For a lamp change, a flat carrier slides rearward out of a lamp housing. Two of these parts on the deck, one at each side, steer it, hold it down and end its travel.

Datum: the carrier's front edge when home (y = 0, to the rear), its middle line, and the deck's top.

1. The carrier is 400 mm wide, 370 long and 8 thick, and slides on the deck.
2. On top of it, at x = ±180, y = 74, stands a screw head 8.5 mm across and 5 high. It must meet a stop at home, and another after at least 250 mm of travel.
3. The deck is 1.5 mm sheet that ends at y = 381. It has slots of 1.7 x 12.2 mm at x = ±201.25, y = 88, 218 and 348, for placing the part before welding.
4. Drawn out, the carrier tips over the deck's end and lifts each guide with up to 30 N.
5. 300 a year, one part for both sides.

One bent strip of 1.5 mm DC01, 320 mm long, does all three jobs. Its upright wall stands 0.5 mm from the carrier's edge and steers it. Its top turns inward 9 mm above the deck, 1 mm over the carrier, and holds it down.

Along the middle this lip is 10 mm wide, so the screw head passes it with 6 mm to spare. At each end it widens to 28 mm, and this tab reaches across the head's path. The front tab meets the head at home and the rear one after 287 mm, so the stops need no extra pieces.

Drawn out, 90 mm of the carrier is still under the lip. With 1 mm of play its far end droops by about 3 mm.

Three tenons drop into the deck's slots and place the guide for welding without a jig. The strip is symmetrical end to end, so the same part, turned round, fits the other side.

The model, in build123d:

```python
"""Carrier guide. Its lip holds the carrier down. The carrier's stop screw meets one tab at home and the other when it is drawn out.

The origin lies on the deck's top, at the middle of the wall's inner face: x = 200.5, y = 218 from the brief's datum.
"""

from build123d import *

Z = Vector(0, 0, 1)
DOWN = (Align.CENTER, Align.CENTER, Align.MAX)
CUT = Mode.SUBTRACT
T = 1.5
CARRIER_T = 8
RUNWAY = 320
RUNWAY_PLAY = (0.5, 1)
RUNWAY_LIP, RUNWAY_TAB, RUNWAY_TENONS = 10, (28, 12), (12, 130)  # the tenons' length and pitch


def grid(dx, dy, nx=2, ny=2):
    return [Pos((i - (nx - 1) / 2) * dx, (j - (ny - 1) / 2) * dy) for i in range(nx) for j in range(ny)]


def on(bases, places):
    """Each of the places, on each of the bases."""
    return [base * place for base in (bases if isinstance(bases, list) else [bases]) for place in places]


def block(xs, ys, zs, mode=Mode.ADD):
    with Locations((sum(xs) / 2, sum(ys) / 2, sum(zs) / 2)):
        Box(abs(xs[1] - xs[0]), abs(ys[1] - ys[0]), abs(zs[1] - zs[0]), mode=mode)


def span(size, middle=0):
    return middle - size / 2, middle + size / 2


def folded(points, t=T):
    """The section of a bent sheet. One face follows the points, and the metal lies to their left."""
    line = [Vector(*p) for p in points]
    ways = [(b - a).normalized() for a, b in zip(line, line[1:])]
    left = [Z.cross(way) for way in ways]
    other = [p + (a + b) * (t / (1 + a.dot(b))) for p, a, b in zip(line, left[:1] + left, left + left[-1:])]
    with BuildSketch() as section:
        Polygon(*[(p.X, p.Y) for p in line + other[::-1]], align=None)
        for k in range(1, len(line) - 1):
            radii = (2 * t, t) if ways[k - 1].cross(ways[k]).Z > 0 else (t, 2 * t)
            for corner, radius in zip((line[k], other[k]), radii):
                fillet(section.vertices().sort_by_distance(corner)[0], radius)
    return section.sketch


RUNWAY_FIX = on(Pos(T / 2, 0), grid(0, RUNWAY_TENONS[1], 1, 3))

(reach, tab), height = RUNWAY_TAB, CARRIER_T + RUNWAY_PLAY[1]
with BuildPart() as guide:
    extrude(Plane.XZ * folded([(-reach, height), (0, height), (0, 0)]), RUNWAY / 2, both=True)
    block((-reach, -RUNWAY_LIP), span(RUNWAY - 2 * tab), (height, height + T), CUT)
    with Locations(*RUNWAY_FIX):  # they place it in the deck for welding
        Box(T, RUNWAY_TENONS[0], T, align=DOWN)

result = guide.part
```
